Lower half of the watertight capsule in a toy boat, 50,000 a year. Millimetres; x aft and y starboard from the dome's axis, heights from the joint with the dome.

- Dome: flange radius 32.9, inside radius 28.7; O-ring 60 × 1.5. Six 2 × 8 screws at radius 35.2, every 60° from 30°, through 2.4 mm ears.
- Hull: 4.6 mm sockets at that radius, at 30, 150, 210 and 330°, floors at −5.6, each with a 1.8 mm slot toward the axis for the boss's rib. Belly at −10.9 at its lowest.
- Window: rounded collar 32.3 × 28.3, entering centrally from below; its 1.2 mm flange is bonded underneath.
- Tilt unit: feet at height −2, at (±11.3, 15.7) and (−19.6, −13.8), with 2 × 6 screws. Its starboard plate, 39 wide, reaches down to the floor from y = 10.8 to 12.
- Cell: 31.5 × 8, 12 high, at (1, −17.5), its long edges rounded by 1.5, its aft 4.5 a protection board only 3.6 thick, on a 24 × 5.5 heat pad, 1 thick and squeezed by a fifth, centred at x = −1.25. A second pad, under the heat spreader's foot, 16.4 wide and 26 beyond y = 18.3, lies from y = 14.9 to radius 23.8.
- Six 0.6 mm leads and two 1.5 mm pins, at (24, ±6.8), enter from below and are sealed.
- Withstands 1 m of water.

So many bosses and seats in one watertight wall call for a moulding. ABS bonds well to potting and cement, and takes thread-forming screws.

The wall is 1.2 mm. The O-ring's groove is 2.1 wide and 1.1 deep, so the ring is squeezed by 0.4 mm and fills 76% of it. A lip 1.2 mm high inside the groove centres the dome. The six screw bosses lie outside the seal, so their holes can't leak inward. Ribs tie them to the wall, and four of them stand in the hull's sockets.

The floor's opening clears the window's collar. The flange seats from below, where water presses it on.

All leads and pins share one well with a raised wall. Its bore widens downward by 2° a side, so pressure wedges the potting tight.

Three bosses carry the tilt unit; low fences place it and the cell. Recesses 0.2 mm deep locate the heat pads and thin the floor there to 1.0 mm.

CAD program (CadQuery, mm):

```python
"""Tub. The joint with the dome lies at z = 31."""

import math
import cadquery as cq

WALL = 1.3
DRAFT = 1
RIB_DRAFT = 0.6
ROOT = 0.4  # radius in inside corners
PLAY = 0.2  # across a fit between moulded pieces: twice what the moulds hold
SCREW = 2
LONG_SCREW_L = 8
BOSS = 4.2
PILOT_MOUTH, PILOT_DEPTH = 1.65, 5.3
JOINT_Z = 31
DOME_R = 30
FLANGE_R = 32.9
EAR_R = 35.2
EAR_T = 2.4
EARS = 6
FIRST_EAR = 30
EAR_FOOT, EAR_RIB = JOINT_Z + EAR_T - LONG_SCREW_L, 1.4
RING_BORE, RING_CORD, GROOVE_W, GROOVE_H = 60, 1.5, 2.1, 1.1  # O-ring 60 x 1.5
TUB_WALL, TUB_R, TUB_FLAT_R, TUB_BASE, TUB_CHINE, TUB_RIM = 1.2, 28.6, 24.6, 22.6, 24.6, 28.6
TUB_FLOOR = TUB_BASE + TUB_WALL
WELL_FRONT, WELL_R, WELL_HALF, WELL_CORNER, WELL_DRAFT = 21.5, 27, 8.8, 1.2, 2
WINDOW_R, WINDOW_HALF, WINDOW_CHEEK, WINDOW_FULL = 16, 14, 2, 2.8
WINDOW_BALL, WINDOW_SHOULDER = 12, (45, 60)  # degrees from the x axis: where the arc at each end of the plan stops, and two points of each shoulder
FRAME_Y = 10.8
PLATE_HALF = 19.5
FRAME_FEET = [(-11.3, 15.7), (11.3, 15.7)]
COVER_FOOT = (-19.6, -13.8)
FOOT_Z = 29
FEET = [*FRAME_FEET, COVER_FOOT]
CELL_T = 8
CELL_L = 31.5
CELL_BOARD = 4.5
CELL_X, CELL_Y = 1, -17.5  # its middle
CELL_ROOM = 0.5  # at its edges, and for swelling
PAD_R = 1.5
CELL_BED = (24, 5.5)
FLOOR_RECESS = 0.2
SPREADER_T = 0.6
SPREADER_W = 16.4
SOLE_FROM, SOLE_WIDENS, SOLE_HALF, SOLE_R = 14.9, 18.3, 13, 23.8  # the foot lies outside the window, and widens beyond the tub's bosses


def polar(radius, angle, origin=(0, 0)):
    return origin[0] + radius * math.cos(math.radians(angle)), origin[1] + radius * math.sin(math.radians(angle))


def level(z):
    return cq.Workplane("XY", origin=(0, 0, z))


EAR_PLACES = [polar(EAR_R, FIRST_EAR + k * 360 / EARS) for k in range(EARS)]
POUCH_X = CELL_X - CELL_BOARD / 2


def window(grow, z, height):
    """The opening for the window, grown by so much: at each end of its plan an arc between two full shoulders."""
    turns = [math.radians(a) for a in WINDOW_SHOULDER]
    reach = [((math.cos(a) / (WINDOW_R + grow)) ** WINDOW_FULL + (math.sin(a) / (WINDOW_HALF + grow)) ** WINDOW_FULL) ** (-1 / WINDOW_FULL) for a in turns]
    points = [polar(WINDOW_R + grow, WINDOW_BALL), *map(polar, reach, WINDOW_SHOULDER), (WINDOW_CHEEK, WINDOW_HALF + grow)]
    slopes = [polar(1, WINDOW_BALL + 90), (-1, 0.03)]
    aft = (
        level(z)
        .moveTo(0, -WINDOW_HALF - grow)
        .lineTo(WINDOW_CHEEK, -WINDOW_HALF - grow)
        .spline([(x, -y) for x, y in reversed(points)], tangents=[(-x, y) for x, y in reversed(slopes)], scale=False)
        .threePointArc((WINDOW_R + grow, 0), points[0])
        .spline(points, tangents=slopes, scale=False)
        .lineTo(0, WINDOW_HALF + grow)
        .close()
        .extrude(height)
    )
    return aft.union(aft.mirror("YZ"))


def sole_plan(start, grow=0.0):
    """The foot of the heat spreader from y = start outward, grown by so much."""
    half, wide, radius = SPREADER_W / 2 + grow, SOLE_HALF + grow, SOLE_R + grow
    near, widens = start - grow, SOLE_WIDENS - grow
    far = math.sqrt(radius**2 - wide**2)
    return (
        cq.Sketch()
        .segment((-half, near), (half, near))
        .segment((half, widens))
        .segment((wide, widens))
        .segment((wide, far))
        .arc((wide, far), (0, radius), (-wide, far))
        .segment((-wide, widens))
        .segment((-half, widens))
        .close()
        .assemble()
        .vertices(cq.selectors.BoxSelector((-radius, start, -1), (radius, radius, 1)))
        .fillet(SPREADER_T)
        .reset()
    )


def tub_body(lift):
    """The solid tub below its flange, lifted by so much."""
    return (
        cq.Workplane("XZ", origin=(0, 0, lift))
        .polyline([(0, TUB_BASE), (TUB_FLAT_R, TUB_BASE), (TUB_R - 0.1, TUB_CHINE), (TUB_R, JOINT_Z), (0, JOINT_Z)])
        .close()
        .revolve(360, (0, 0, 0), (0, 1, 0))
    )


def well_plan(grow):
    front, half = WELL_FRONT - grow, WELL_HALF + grow
    aft = math.sqrt((WELL_R + grow) ** 2 - half**2)
    return (
        cq.Sketch()
        .arc((aft, -half), (WELL_R + grow, 0), (aft, half))
        .segment((front, half))
        .segment((front, -half))
        .close()
        .assemble()
        .vertices()
        .fillet(WELL_CORNER + grow)
        .reset()
    )


def well(grow=0.0):
    """The bore of the lead well, grown by so much. It widens downward, so that the water wedges the potting in."""
    depth = 9
    foot = well_plan(grow + depth * math.tan(math.radians(WELL_DRAFT)))
    return level(TUB_RIM).placeSketch(well_plan(grow), foot.moved(cq.Location(cq.Vector(0, 0, -depth)))).loft(ruled=True)


def make_tub():
    groove_r, inner, lip = (RING_BORE + RING_CORD) / 2, TUB_R - TUB_WALL, DOME_R - WALL - PLAY
    chimney = well(TUB_WALL).intersect(tub_body(TUB_WALL / 2))  # round the lead well
    section = (
        cq.Sketch()
        .polygon([
            (0, TUB_BASE), (TUB_FLAT_R, TUB_BASE), (TUB_R - 0.1, TUB_CHINE), (TUB_R, TUB_RIM), (FLANGE_R - 0.05, TUB_RIM), (FLANGE_R, JOINT_Z),
            (lip, JOINT_Z), (lip - 0.02, JOINT_Z + 1), (lip - 0.2, JOINT_Z + 1.2),  # the lip that centres the dome
            (inner + 0.05, JOINT_Z + 1.2), (inner - 0.1, TUB_CHINE + 0.75), (TUB_FLAT_R - 0.3, TUB_FLOOR), (0, TUB_FLOOR),
            (0, TUB_BASE),
        ])
        .vertices(cq.selectors.BoxSelector((0.1, 0, -1), (TUB_R + 0.1, JOINT_Z - 1, 1)))
        .fillet(ROOT)
        .reset()
        .push([(groove_r, JOINT_Z)])
        .rect(GROOVE_W, 2 * GROOVE_H, mode="s")
        .reset()
    )
    tub = cq.Workplane("XZ").placeSketch(section).revolve(360, (0, 0, 0), (0, 1, 0))

    # bosses for the dome's screws
    tub = tub.union(level(JOINT_Z).pushPoints(EAR_PLACES).circle(BOSS / 2 + 0.05).extrude(EAR_FOOT - JOINT_Z, taper=RIB_DRAFT))
    tub = tub.union(
        level(JOINT_Z).polarArray(FLANGE_R + 0.5, FIRST_EAR, 360, EARS).rect(2.4, 3.2).extrude(TUB_RIM - JOINT_Z, taper=RIB_DRAFT)
    )
    # ribs that carry the seal's push from the bosses to the wall
    tub = tub.union(
        level(TUB_RIM)
        .polarArray((TUB_R + EAR_R - SCREW) / 2, FIRST_EAR, 360, EARS)
        .rect(EAR_R - TUB_R - 0.8, EAR_RIB)
        .extrude(EAR_FOOT - TUB_RIM, taper=RIB_DRAFT)
    )
    tub = tub.union(chimney)
    # bosses for the tilt unit
    tub = tub.union(level(FOOT_Z).pushPoints(FEET).circle(BOSS / 2).extrude(TUB_FLOOR - FOOT_Z, taper=-RIB_DRAFT))
    tub = tub.union(
        level(TUB_FLOOR)
        .pushPoints([(way * (PLATE_HALF + PLAY + TUB_WALL / 2), FRAME_Y) for way in (-1, 1)])  # fences that place the tilt frame
        .rect(TUB_WALL, 4)
        .pushPoints([(0, CELL_Y - (CELL_T + TUB_WALL) / 2 - CELL_ROOM)])  # fences round the cell
        .rect(CELL_L / 2, TUB_WALL)
        .pushPoints([(CELL_X + way * ((CELL_L + TUB_WALL) / 2 + CELL_ROOM), CELL_Y + 1.5) for way in (-1, 1)])
        .rect(TUB_WALL, 3)
        .extrude(2.6, taper=DRAFT)
    )

    # recesses for the two heat pads
    tub = tub.cut(level(TUB_FLOOR).placeSketch(sole_plan(SOLE_FROM, PLAY)).extrude(-FLOOR_RECESS))
    tub = tub.cut(
        level(TUB_FLOOR)
        .center(POUCH_X, CELL_Y)
        .rect(CELL_BED[0] + 2 * PLAY, CELL_BED[1] + 2 * PLAY)
        .extrude(-FLOOR_RECESS)
        .edges("|Z")
        .fillet(PAD_R + PLAY)
    )
    tub = tub.cut(window(0.2, TUB_BASE, TUB_WALL))
    tub = tub.cut(level(JOINT_Z).pushPoints(EAR_PLACES).circle(PILOT_MOUTH / 2).extrude(EAR_FOOT - JOINT_Z, taper=RIB_DRAFT))
    tub = tub.cut(level(FOOT_Z).pushPoints(FEET).circle(PILOT_MOUTH / 2).extrude(-PILOT_DEPTH, taper=RIB_DRAFT))
    return tub.cut(well())


result = make_tub()
```
